- A bag-stacking gantry must travel past its rear posts. This piece carries each of its two tracks on behind the post.
- It is fixed to the rear face of a 140 mm square post, with its top level with the post's top.
- On its top, measured back from the post: the track's 50 mm wide seat up to 190; an end stop with its brace from 190 to 265; the plate of a belt shaft's bearing from 290 onward, which needs at least 80 mm to be welded on.
- Loads: 1.7 kN down from a carriage 65 mm behind the post; 2.4 kN of belt pull toward the post, 64 mm above the top; 15 kN away from the post, 80 mm above the top, if the gantry runs into the end stop.
- 40 a year, painted with the frame.

The seats on top fix how far the piece must reach: the bearing plate starts at 290, and 90 mm of landing brings the length to 380.

I take the post's own section, S235 tube 140 x 140 x 5. Its sides then run on flush with the post, and the weld fills the groove at the post's rounded corners. A narrower tube would leave a step beside the track.

Strength does not decide it. The belt gives 2,400 N x 134 mm = 0.32 kN m about the tube's middle, and the carriage 0.11 kN m. On a section modulus of about 110,000 mm³ that is 4 MPa. A hit on the stop gives 15 kN x 150 mm = 2.25 kN m, or 20 MPa, and its straight pull on about 2,600 mm² of section adds 6 MPa, which makes 26 MPa.

It is sawn square and has no holes, since everything on it is welded.

The model, in FreeCAD:

```python
"""Outrigger."""

import FreeCAD as App
import Part
from FreeCAD import Vector

CORNER_TUBE = (140, 140, 5)
OUTRIGGER = 380  # the top frame runs on behind the rear posts, so that the head reaches the pallet's rear row


def rounded_bar(width, height, radius, length):
    """A solid bar along Y with rounded long edges, width along Z and height along X."""
    bar = Part.makeBox(height, length, width, Vector(-height / 2, 0, -width / 2))
    long_edges = [e for e in bar.Edges if e.BoundBox.YLength > length / 2]
    return bar.makeFillet(radius, long_edges)


def cut_tube(section, length):
    """A length of hollow section along Y."""
    width, height, wall = section
    outside = rounded_bar(width, height, 2 * wall, length)
    inside = rounded_bar(width - 2 * wall, height - 2 * wall, wall, length)
    return outside.cut(inside)


result = cut_tube(CORNER_TUBE, OUTRIGGER)
Part.show(result)
```
